- Swinging link between the shoulder and the elbow of a welding robot, on one side of both.
- Datum: the joint face at the shoulder axis. The elbow axis is parallel, 700 mm away, with its face in the same plane.
- Shoulder axle: pilot 120 mm × 3, eight M12 on a 92 mm circle, 8 mm dowel. Elbow axle: pilot 80 mm × 3, eight M8 on a 59 mm circle, 6 mm dowel.
- Cables enter through one hollow axle, climb to the other and leave there. They are laid by hand. A guide tube reaches past the joint face into the arm from each axle: 58 mm across and 25 mm long at the shoulder, 32 mm and 19 mm at the elbow.
- Inside, a cable bracket takes two M5, 98 and 118 mm above the shoulder axis and 28 mm forward of the centre line. An earth wire takes one M5, 100 mm above the axis and 42 mm forward.
- Torque: 1,400 N m at the shoulder, 400 N m at the elbow; about 100 N m sideways.
- Stops on the neighbours: at 124 mm from the shoulder axis, 27 kN; at 93 mm from the elbow axis, a light one.
- An outer conduit is held at three points, by holders whose seats on the arm are 87 mm from the datum face: 210 and 470 mm above the shoulder axis, 22 mm forward of the centre line, each with two M6, 18 mm above and below; and 731 mm above it, 30 mm forward, with one M8. The conduit's centre is 124 mm from the datum face.
- Yearly need: 500.

A link that is loaded in bending and twist, and hollow for cables, wants to be a box. Sand casting round one core makes it in one piece. Ductile iron is about 2.4 times as stiff as aluminium in the same section.

The arm is 77 mm deep and narrows from 128 to 92 mm in width, with walls of about 10 mm. At the waist, peak torque gives roughly 20 N/mm², so stiffness decides. The outer face is open only at both ends, where hands must reach the axle screws and cables; the 420 mm between stay closed.

The hubs are 18 and 14 mm thick under the screw heads. Both joint faces are machined from the same side.

The shoulder stop lug is 56 × 26 mm and 20 mm high. With the force at its very tip, its root sees 27,000·20/6,309 = 86 N/mm². Cast posts carry the conduit holders and a light cover over the openings. By itself, the cover post 55 mm below the shoulder axis would stand only 1.3 to 1.8 mm off the side wall just above the hub, and under 4 mm higher up, which is too thin for core sand. So a web about 16 mm wide joins that post to the wall, from the hub up to the outer face.

CAD program (CadQuery, mm):

```python
"""Lower arm. The shoulder axis is the y axis, and the datum face lies at y = 160; the elbow axis is at z = 700.
+x is rearward, z up, and +y points from the joint faces to the arm's open outer face."""

import math
import cadquery as cq

ARM_LENGTH = 700
DRAFT = math.tan(math.radians(1.5))
LEAD_IN = 0.5
MARK_D, MARK_DEPTH = 2, 0.6  # drilled on both sides of each joint: they stand in line at the axis's zero
PITCH = {5: 0.8, 6: 1, 8: 1.25}
CLEARANCE = {8: 9, 12: 13.5}  # cap screws are 12.9; all screws take a thread locker that also seals
COUNTERBORE = {8: 15, 12: 20}
DRILL_POINT = math.tan(math.radians(20)) / 2  # 140 degrees

MAIN = dict(bearing=120, bore=62, bolt=12, bolt_circle=92, dowel=8)  # axes 1 and 2
THIRD = dict(bearing=80, bore=36, bolt=8, bolt_circle=59, dowel=6)  # axis 3
AXLE_BOLTS, AXLE_PILOT = 8, 3
AXLE_Y = 160  # bolting face on the lower arm
ARM_LUGS = [(124, 56, 13, 20), (ARM_LENGTH - 93, 24, 9, 12.5)]  # middle, length, half width, height
BRACKET_SCREWS = [(-28, -10), (-28, 10)]
HOLDER_SCREW, HOLDER_PITCH = 6, 36  # for the conduit, on the lower arm
ARM_HEAD = (0, ARM_LENGTH + 24, 85)
ARM_OUTLINE = [(0, 0, 76), (464, 185, -400), (446, 540, -400), (115, 622, -60), ARM_HEAD, (-115, 622, -60), (-446, 540, -400), (-464, 185, -400)]
ARM_INNER, ARM_PARTING, ARM_OUTER, ARM_WALL = AXLE_Y - AXLE_PILOT, 200, 234.5, 10
ARM_HUB = {2: 18, 3: 14}  # thickness under the axle bolts
ARM_OPENINGS = [[(0, 0, 66), (34, 124, 20), (-34, 124, 20)], [(0, ARM_LENGTH, 56), (-18, 582, 18), (18, 582, 18)]]
ARM_BRACKET, ARM_EARTH = 108, -42  # height of the cable bracket, and x of the earth screw beside it
COVER_TOP, COVER_WALL = 250, 2.55
COVER_SCREWS = [(0, -55), (18, 170), (0, 350), (14, 535), (31, 731)]
ARM_HOLDERS, ARM_CLAMP = [(-22, 210), (-22, 470)], (-30, 731)  # hold the conduit: x, z
ARM_BADGE, ARM_PADS, ARM_HOLES = (0, 352, 41), [(-26, 518, 13), (26, 518, 13)], [(-38, 188), (38, 188)]
ARM_NOTCH = (52, 166, 15)  # calibration boss
ARM_GATE = 74.5  # the flat where the ingate is milled off

ARM_AXLES = [(0, MAIN, ARM_HUB[2], 74), (ARM_LENGTH, THIRD, ARM_HUB[3], 64)]  # height, train, hub thickness and radius
ARM_BRACKET_Y = AXLE_Y + ARM_HUB[3]
ARM_POST = COVER_TOP - COVER_WALL
ARM_HOLDER_SCREWS = [(x, z + offset) for x, z in ARM_HOLDERS for offset in (HOLDER_PITCH / 2, -HOLDER_PITCH / 2)]


def polar(r, angle, about=(0, 0)):
    return about[0] + r * math.cos(math.radians(angle)), about[1] + r * math.sin(math.radians(angle))


def heading(a, b):
    return math.degrees(math.atan2(b[1] - a[1], b[0] - a[0]))


def oblong(x0, x1, z0, z1, r):
    return [(x0 + r, z0 + r, r), (x1 - r, z0 + r, r), (x1 - r, z1 - r, r), (x0 + r, z1 - r, r)]


def outline(circles, y, inset=0):
    """The wire at y round the circles (x, z, r) and their tangents, made smaller all round by inset."""
    plane = cq.Workplane("XZ", origin=(0, y, 0))
    if len(circles) == 1:
        x, z, r = circles[0]
        return plane.moveTo(x, z).circle(r - inset)
    normals = [heading(a, b) - math.degrees(math.acos((a[2] - b[2]) / math.dist(a[:2], b[:2])))
               for a, b in zip(circles, circles[1:] + circles[:1])]
    arcs = []
    for (x, z, r), start, end in zip(circles, normals[-1:] + normals, normals):
        sweep = (end - start) % 360 if r > 0 else -((start - end) % 360)
        radius = max(r - inset, min(r, 3)) if r > 0 else r - inset
        centre = polar((r - inset - radius) / math.cos(math.radians(sweep / 2)), start + sweep / 2, (x, z))
        arcs.append([polar(radius, start + sweep * k / 2, centre) for k in range(3)])
    wire = plane.moveTo(*arcs[0][0])
    for arc, following in zip(arcs, arcs[1:] + arcs[:1]):
        wire = wire.threePointArc(arc[1], arc[2]).lineTo(*following[0])
    return wire.close()


def pad(circles, low, high, inset=0):
    """Extrudes an outline from low to high along y."""
    return outline(circles, low, inset).extrude(low - high)


def drafted(circles, *levels):
    """Lofts an outline straight through levels (y, inset)."""
    return cq.Workplane(obj=cq.Solid.makeLoft([outline(circles, y, inset).val() for y, inset in levels], True))


def boss(circles, root, tip, slope=DRAFT):
    """An outline that narrows with its draft from root to tip."""
    return drafted(circles, (root, 0), (tip, abs(tip - root) * slope))


def drilled(places, *steps, above=0):
    """Holes along the normal of a workplane, in steps (diameter, depth) that end in a drill point."""
    profile, start = [(0, -above)], -above
    for d, depth in steps:
        profile += [(d / 2, start), (d / 2, depth)]
        start = depth
    profile.append((0, start + d * DRILL_POINT))
    tool = cq.Workplane("XZ").polyline(profile).close().revolve(360, (0, 0), (0, 1)).val()
    return places.eachpoint(lambda loc: tool.moved(loc), True)


def tapped(points, y, size, depth):
    """Tapped holes from y towards the joint faces."""
    places = cq.Workplane("XZ", origin=(0, y, 0)).pushPoints(points)
    return drilled(places, (size, depth), (size - PITCH[size], depth + 2 * PITCH[size]))


def lower_arm_skin():
    skin = drafted(ARM_OUTLINE, (ARM_OUTER, 3), (ARM_PARTING + 10, 2.4), (ARM_PARTING + 7, 0.3), (ARM_PARTING, 0),
                   (ARM_PARTING - 14, 0.5), (ARM_PARTING - 18, 3), (ARM_INNER, 4))
    skin = skin.faces("<Y").edges().fillet(6)
    for circle in [ARM_BADGE, *ARM_PADS]:
        skin = skin.union(boss([circle], ARM_INNER + 1, ARM_INNER - 1.5, slope=0.5))
    skin = skin.union(boss([ARM_NOTCH], ARM_PARTING, ARM_INNER - 8, slope=0.08))
    for middle, length, half, height in ARM_LUGS:
        lug = oblong(-half, half, middle - length / 2, middle + length / 2, 4)
        skin = skin.union(boss(lug, ARM_INNER + 1, ARM_INNER - height))
    return skin


def lower_arm_room():
    room = pad(ARM_OUTLINE, ARM_INNER + ARM_WALL, ARM_OUTER - ARM_WALL, ARM_WALL + 2)
    room = room.faces("<Y").edges().fillet(4)
    for opening in ARM_OPENINGS:
        room = room.union(boss(opening, ARM_PARTING, COVER_TOP + 20))
    for z, train, hub, radius in ARM_AXLES:
        room = room.cut(pad([(0, z, radius)], AXLE_Y, AXLE_Y + hub + 2))
        room = room.union(boss([(0, z, train["bore"] / 2 + 0.5)], AXLE_Y + hub + 3, AXLE_Y - 24))
    return room.cut(pad(oblong(-60, 6, ARM_BRACKET - 20, ARM_BRACKET + 20, 4), ARM_BRACKET_Y - 14, ARM_BRACKET_Y))


arm = lower_arm_skin().cut(lower_arm_room())

for x, z in COVER_SCREWS + ARM_HOLDER_SCREWS + [ARM_CLAMP]:
    root = ARM_OUTER - 2 if 0 < z < ARM_LENGTH else AXLE_Y + 8
    arm = arm.union(boss([(x, z, 9.5 if (x, z) == ARM_CLAMP else 8)], root, ARM_POST))
x, z = COVER_SCREWS[0]  # a web joins the lowest post to the side wall, where the gap is too thin for core sand
arm = arm.union(boss([(x, z, 9), (x - 7, z - 13, 2), (x + 7, z - 13, 2)], AXLE_Y + 8, ARM_OUTER))

arm = arm.cut(cq.Workplane("XY", origin=(0, ARM_PARTING, -ARM_GATE)).rect(200, 200).extrude(-10))

# Pilot, dowel hole and bolt holes for each axle
for z, train, hub, _ in ARM_AXLES:
    pilot = train["bearing"] / 2
    arm = arm.cut(pad([(0, z, pilot)], ARM_INNER, AXLE_Y))
    arm = arm.cut(boss([(0, z, pilot + LEAD_IN)], ARM_INNER, ARM_INNER + LEAD_IN, slope=1))
    dowel = cq.Workplane("ZX", origin=(-train["bolt_circle"] / 2, AXLE_Y, z))
    arm = arm.cut(drilled(dowel, (train["dowel"] + 0.02, 9), (train["dowel"] - 0.2, 10)))
    arm = (
        arm.copyWorkplane(cq.Workplane("ZX", origin=(0, AXLE_Y + hub + 3, z)))
        .polarArray(train["bolt_circle"] / 2, 180 / AXLE_BOLTS, 360, AXLE_BOLTS)
        .cboreHole(CLEARANCE[train["bolt"]], COUNTERBORE[train["bolt"]], 3)
    )

# Zero marks
arm = arm.cut(drilled(cq.Workplane("XY", origin=(0, ARM_PARTING - 10, -ARM_GATE)), (MARK_D, MARK_DEPTH), above=2))
arm = arm.cut(drilled(cq.Workplane("YX", origin=(0, ARM_INNER + 9, ARM_HEAD[1] + ARM_HEAD[2] - 3.6)), (MARK_D, MARK_DEPTH), above=2))

# Cable bracket and earth screw
arm = arm.cut(tapped([(x, ARM_BRACKET - z) for x, z in BRACKET_SCREWS], ARM_BRACKET_Y, 5, 10))
earth = (ARM_EARTH, ARM_BRACKET - 8)
arm = arm.cut(pad([(*earth, 6)], ARM_BRACKET_Y - 0.5, ARM_BRACKET_Y + 1.5))
arm = arm.cut(tapped([earth], ARM_BRACKET_Y - 0.5, 5, 10.5))

# Cover, conduit holders and clamp
arm = arm.cut(tapped(COVER_SCREWS, ARM_POST, 5, 10))
arm = arm.cut(tapped(ARM_HOLDER_SCREWS, ARM_POST, HOLDER_SCREW, 12))
arm = arm.cut(tapped([ARM_CLAMP], ARM_POST, 8, 12))

arm = arm.cut(cq.Workplane("XZ", origin=(0, ARM_INNER, 0)).pushPoints(ARM_HOLES).circle(5).extrude(-2))

result = arm
```
